Two small ball bearings sit in an aluminium collar and need closing in from the front. Datum: the front face of the first bearing's outer ring; measure forward.

The collar has an M17 × 0.5 internal thread from the datum to its nose at 2.7. The nose seats on another part, so nothing may stand beyond it. The outer ring offers a flat from 13.4 to 15.4 across. Inside that lies a thin shield, set back 0.3, which must not be touched, and then the turning inner ring, 8.5 across. An 8 mm shaft shoulder turns through the middle.

The front face is also the drive's inner end stop: a rubber ring, about 14 to 16.2 across, strikes it 2.5 ahead of the datum with up to 57 N. The bearings can push forward with as much. No brass or bronze; 1,200 a year.

A threaded ring does both jobs, clamp and stop. It is turned in 303, with the thread and the clamping face cut in one chucking, because a face out of square would tilt the outer ring.

It is 2.5 thick, which puts the stop where it is wanted and leaves the ring 0.2 behind the collar's nose. With its chamfers it keeps 1.9 mm of M17 × 0.5, nearly four turns, which is plenty for 57 N.

Only the rim clamps. Inside 13.4 the rear face is cut back by 0.2, so it stays off the shield. The bore is 8.6, clear of both the 8 mm shoulder and the 8.5 inner ring.

Two 1.5 mm blind holes on an 11.6 circle take a pin spanner. They lie inside the track of the rubber ring, which therefore strikes a plain face. Through holes would open onto the shield, 2.8 behind the front face, and a longer pin could dent it. So they are drilled from the front, 1.5 deep; the drill's point ends at 1.95, and the ring is 2.3 thick there, which leaves 0.35 of steel ahead of the shield.

The part in CadQuery (millimetres):

```python
"""Retainer. Origin in the front face, which the rubber ring strikes; Z runs rearward, and the brief's datum is at Z = 2.5.

The rim of the rear face alone bears on the outer ring.
"""

import cadquery as cq

LEAD_IN = 0.3
SHIELD_D = 13.4
RETAINER_D = 17
RETAINER_T = 2.5
RETAINER_BORE_D = 8.6
RETAINER_RECESS = 0.2
RETAINER_HOLE_D, RETAINER_HOLE_R = 1.5, 5.8  # for a pin spanner
RETAINER_HOLE_DEPTH, RETAINER_HOLE_POINT = 1.5, 0.45  # blind, so that no pin reaches the shield; the point of a 118 degree drill


def turned(points):
    """A turned solid from (diameter, z) corners."""
    return (
        cq.Workplane("XZ")
        .polyline([(d / 2, z) for d, z in points])
        .close()
        .revolve(360, (0, 0, 0), (0, 1, 0))
    )


retainer = turned([
    (RETAINER_BORE_D, 0), (RETAINER_D - 2 * LEAD_IN, 0), (RETAINER_D, LEAD_IN), (RETAINER_D, RETAINER_T - LEAD_IN),
    (RETAINER_D - 2 * LEAD_IN, RETAINER_T), (SHIELD_D, RETAINER_T), (SHIELD_D - 2 * RETAINER_RECESS, RETAINER_T - RETAINER_RECESS),
    (RETAINER_BORE_D, RETAINER_T - RETAINER_RECESS)])

hole = turned([
    (0, 0), (RETAINER_HOLE_D, 0), (RETAINER_HOLE_D, RETAINER_HOLE_DEPTH),
    (0, RETAINER_HOLE_DEPTH + RETAINER_HOLE_POINT)])
for x in (RETAINER_HOLE_R, -RETAINER_HOLE_R):
    retainer = retainer.cut(hole.translate((x, 0, 0)))

result = retainer
```
